- Closes the top of a sheet-metal electrics box on the back of a robot's base; removed to reach boards and battery. The motors' 400 V wiring runs in the box too.
- Datum: top of the box, middle of its front face, which stands against the base.
- The box top is 580 mm wide and 190 mm deep. Its front wall ends 40 mm below the top, and this gap must be closed too.
- M5 threads in the box's end flanges, 35 and 155 mm behind the front face, 276 mm to either side.
- Push buttons sit on the rear face and should be sheltered from drips.
- Needed: 1,000 a year. Dusty plant with hosing; IP67 is wanted for the whole robot.

A flat sheet would leave the 40 mm gap over the front wall open. I fold one edge down into a lip that reaches 39 mm below the box top and leaves 1 mm to the wall. The lip is 572 mm long, 4 mm short of the box at each end.

The lid is the same kind of work as the box: 2 mm galvanised sheet, laser-cut, with a single bend. It overhangs the ends by 20 mm and the rear by 30 mm, so water drips clear of the walls and falls in front of the buttons. All four corners have a 20 mm radius, because people work beside them. The front two need it as much as the rear two: they stand free, 20 mm out from the box's ends, and would cut if they were square. Their curve starts in line with the box's end, so the box stays covered.

Four 6 mm holes take M5 screws with enough play for the tolerance of a bent box. There is no gasket, and the 1 mm gap under the lip and the slits at its two ends are open. The lid sheds most drips, but it doesn't give IP67: dust gets in, and hose water can reach the 400 V wiring, so the box mustn't be hosed. A gasket on this lid wouldn't cure that: the box has flanges only at its ends, and its front wall stops 40 mm short, so a seal has no rim to run round. Before either is made for this plant, box and lid must give way to an enclosure of the same size, rated IP66 as well as IP67, since IP67 alone doesn't cover jets of water, with a gasketed lid and sealed buttons and cable entries. That does away with the box this lid is made for, so I put the choice to the lead engineer: order that enclosure, or keep the robot out of this plant.

The model, in OpenSCAD, is still the open sheet-metal lid without a gasket, not the sealed enclosure:

```openscad
// Box lid. Its lip closes the box above the front wall.

$fn = 96;
eps = 0.01;

SHEET = 2;
BEND = 2;
BOX = [190, 580, 190];
BOX_FLOOR = 8;
BOX_FRONT_TOP = 158;
LID = [220, 620, 20];  // depth, width, corner radius
LID_SCREWS = [60, 276];
LID_SCREW_HOLE = 6;
LID_FLANGE = 20;

BOX_MIDDLE = -BOX[0] / 2;
LID_LIP = BOX_FLOOR + BOX[2] - BOX_FRONT_TOP - 1;

function arc(centre, radius, from, to, steps = 24) =
    [for (k = [0:steps])
        let (angle = from + (to - from) * k / steps)
        centre + radius * [cos(angle), sin(angle)]];

// The flat sheet, from the bend of the lip to the rear
module sheet() {
    linear_extrude(SHEET)
        hull()
            for (x = [-LID[0] + LID[2], -SHEET - BEND - LID[2]], y = [-1, 1])
                translate([x, y * (LID[1] / 2 - LID[2])])
                    circle(LID[2]);
}

// The section of the lip, with its round bend and the flange that lies in the sheet
module folded() {
    centre = [-SHEET - BEND, -BEND];
    polygon(concat(
        [[0, -LID_LIP]],
        arc(centre, SHEET + BEND, 0, 90),
        [[-LID_FLANGE, SHEET], [-LID_FLANGE, 0]],
        arc(centre, BEND, 90, 0),
        [[-SHEET, -LID_LIP]]
    ));
}

module lip() {
    rotate([90, 0, 0])
        linear_extrude(BOX[1] - 2 * (SHEET + BEND), center = true)
            folded();
}

difference() {
    union() {
        sheet();
        lip();
    }
    for (x = [-1, 1], y = [-1, 1])
        translate([BOX_MIDDLE + x * LID_SCREWS[0], y * LID_SCREWS[1], -eps])
            cylinder(d = LID_SCREW_HOLE, h = SHEET + 2 * eps);
}
```
